A shell is wanted to cover the lower link of a monitor arm and hide two leads of up to 7 mm beneath it. The link is a painted steel channel, 29.5 mm wide outside, with 200 mm between pivots and its web's underside 13 mm below the pivot line. It has windows 5.8 mm wide and 5 mm high in both walls, 52 and 150 mm ahead of the rear pivot, with their lower edges 2 mm above the pivot line. Its web has a slot 15 mm wide, from 35 to 73 mm ahead of the rear pivot, into which the leads can rise. The upper link's shell comes down over this one as the arm moves and is 43 mm wide inside. A removable lid, 113.6 x 34.2 mm, closes the underside, centred 100.5 mm ahead of the rear pivot, and the leads go in and out near its two ends. The shell itself should not come off by accident; 60,000 a year, for offices.

ABS, 2 mm thick, is moulded as a trough 41.5 mm wide, so it slides inside the upper shell with 0.75 mm on each side. The belly reaches 24.3 mm below the pivot line, which leaves 9 mm under the web for the leads, and rises gently toward both ends. Just ahead of the rear cable hole only 6.4 mm is left, too little for a 7 mm lead, but there the leads rise into the web's slot; where the slot ends, 8.1 mm is free under the web.

Four barbs catch over the lower edges of the link's windows by 0.7 mm. They are square underneath, so the shell must be prised off. Ribs near both ends cradle the channel and seat on its web. The barbs stand 0.4 mm higher than the edges need, because paint on web and edge uses up 0.14 mm of that and they must still click in.

The lid's opening is 114 x 34.6 mm, 0.2 mm larger all round. At each of its ends an oval of 22 x 26 mm, shared with the lid, passes the leads. The mould's cavity also reaches the barbs through this opening, so it needs no slides.

The model, in CadQuery:

```python
"""Lower shell."""

import math
import cadquery as cq

WALL = 2
PLAY = 0.2
SIDES = (-1, 1)
LINK_L = 200
LUG_Y = 11.75
PIN_D = 8
LINK_T = 2
LINK_WEB = 11
LINK_CUTBACK = 24
LINK_BUSH = (PIN_D, 10, 5.5, 15, 1)
LINK_IN = LUG_Y + LINK_BUSH[4]
LINK_OUT = LINK_IN + LINK_T
CATCH_Z = 2
BARB = 0.7
RAMP = 30
SHELL_CATCH_Z = CATCH_Z + 2 * PLAY  # the lower shell's barbs have room for the link's paint, and play to click in
SHELL_HOOKS = (52, 150)
SNAP_W = 5
SHELL_W, SHELL_TOP, BELLY_X, BELLY_Z, BELLY_R, BELLY_SAG = 41.5, 19, 114.5, -24.3, 750, 8
SHELL_SIDE = [(9, SHELL_TOP, 4), (-19, 0, 7), (-1, -16), (4, -30), (200, -30), (204, -10), (211.5, 0, 12), (210, SHELL_TOP, 4)]
CABLE_HOLES, CABLE_HOLE, LID_X, LID_W = (37.5, 163.5), (11, 13), (43.5, 157.5), 34.6


def tan(angle):
    return math.tan(math.radians(angle))


def outline(corners):
    """A face from corners (x, y) or (x, y, radius)."""
    points = [c[:2] for c in corners]
    face = cq.Sketch().polygon(points + points[:1])
    for x, y, *radius in corners:
        if radius:
            face = face.reset().vertices(cq.selectors.NearestToPointSelector((x, y, 0))).fillet(radius[0])
    return face.reset()


def post(x, width, tip, height):
    """A rib from its tip at z = tip; it grows toward its root."""
    root = width / 2 + height * tan(0.6)
    corners = [(x - width / 2, tip), (x + width / 2, tip), (x + root, tip - height), (x - root, tip - height)]
    return cq.Workplane("XZ", origin=(0, SHELL_W, 0)).polyline(corners).close().extrude(2 * SHELL_W)


def barb(wall, catch, way=1, ramp=RAMP):
    """Corners (across, along) of a barb over an edge. With a ramp it lets go under a firm pull; without, it must be prised aside."""
    return [(wall + out, catch + way * (0.02 - out * tan(ramp) + land)) for out, land in ((PLAY, 0), (-BARB, 0), (-BARB, 0.5))]


HOOK_IN = LINK_OUT + PLAY


def belly(inset):
    """The lower shell's hull: one section, swung about a far axis."""
    deep = SHELL_TOP - BELLY_Z
    half, low = SHELL_W / 2 - deep * tan(0.75), BELLY_Z
    radius = (half ** 2 + BELLY_SAG ** 2) / (2 * BELLY_SAG)

    # height above the keel where the round bottom meets the leaning sides
    side, lean = half - inset, tan(0.75)
    a, b = 1 + lean ** 2, radius - side * lean
    rise = (b - math.sqrt(b ** 2 - a * (side ** 2 + radius ** 2 - (radius - inset) ** 2))) / a
    chine, rim = side + rise * lean, side + 55 * lean

    face = (
        cq.Sketch()
        .arc((-chine, low + rise), (0, low + inset), (chine, low + rise))
        .segment((rim, low + 55))
        .segment((-rim, low + 55))
        .close()
        .assemble()
        .vertices("<Y")
        .fillet(4.5 - inset)
        .reset()
    )
    axis_z = BELLY_Z + BELLY_R
    return (
        cq.Workplane("YZ", origin=(BELLY_X, 0, 0))
        .placeSketch(face)
        .revolve(28, (0, axis_z, 0), (1, axis_z, 0))
        .rotate((BELLY_X, 0, axis_z), (BELLY_X, 1, axis_z), -14)
    )


def openings():
    """The lid's opening, with a cable hole running out of each end."""
    (rear, front), half, corner = LID_X, LID_W / 2, 5
    # where the ellipses meet the ends of the lid's opening
    angle = math.degrees(math.acos((front - CABLE_HOLES[1]) / CABLE_HOLE[0]))
    meet = CABLE_HOLE[1] * math.sin(math.radians(angle))
    return (
        cq.Workplane("XY", origin=(0, 0, -LINK_WEB))
        .moveTo(front, -meet)
        .ellipseArc(*CABLE_HOLE, -angle, angle)
        .lineTo(front, half - corner)
        .tangentArcPoint((front - corner, half), relative=False)
        .lineTo(rear + corner, half)
        .tangentArcPoint((rear, half - corner), relative=False)
        .lineTo(rear, meet)
        .ellipseArc(*CABLE_HOLE, 180 - angle, 180 + angle)
        .lineTo(rear, corner - half)
        .tangentArcPoint((rear + corner, -half), relative=False)
        .lineTo(front - corner, -half)
        .tangentArcPoint((front, corner - half), relative=False)
        .close()
        .extrude(-20)
    )


LOWER_BARB = barb(LINK_OUT, SHELL_CATCH_Z, ramp=0)
WEB_Z = -LINK_WEB - LINK_T
BARB_FLANK = [(LID_W / 2 + 0.15, -30), (LID_W / 2 - 0.25, LOWER_BARB[0][1])]

hook = [*BARB_FLANK, *LOWER_BARB, (LID_W / 2, SHELL_CATCH_Z + 5.5), (SHELL_W / 2, SHELL_CATCH_Z + 8), (SHELL_W / 2, -30)]
cradle = [(8, -30), (8.3, WEB_Z), (HOOK_IN - 0.1, WEB_Z), (HOOK_IN, -6), (HOOK_IN + 1.5, -3), (SHELL_W / 2, -3), (SHELL_W / 2, -30)]

side_view = cq.Workplane("XZ", origin=(0, SHELL_W, 0)).placeSketch(outline(SHELL_SIDE)).extrude(2 * SHELL_W)
shell = belly(0).cut(belly(WALL)).intersect(side_view).cut(openings(), clean=False)

mid_wall = belly(WALL / 2)
for s in SIDES:  # barbs in the link's windows, and ribs that cradle it
    for section, width, top, places in (
        (hook, SNAP_W - 0.2, SHELL_CATCH_Z + 8, SHELL_HOOKS),
        (cradle, 1.1, -3, (LINK_CUTBACK + 1.5, LINK_L - LINK_CUTBACK - 1.5)),
    ):
        for x in places:
            rib = (
                cq.Workplane("YZ", origin=(x - SNAP_W, 0, 0))
                .polyline([(s * y, z) for y, z in section])
                .close()
                .extrude(2 * SNAP_W)
                .intersect(post(x, width, top, 40))
                .intersect(mid_wall)
            )
            shell = shell.union(rib, clean=False)

result = shell
```
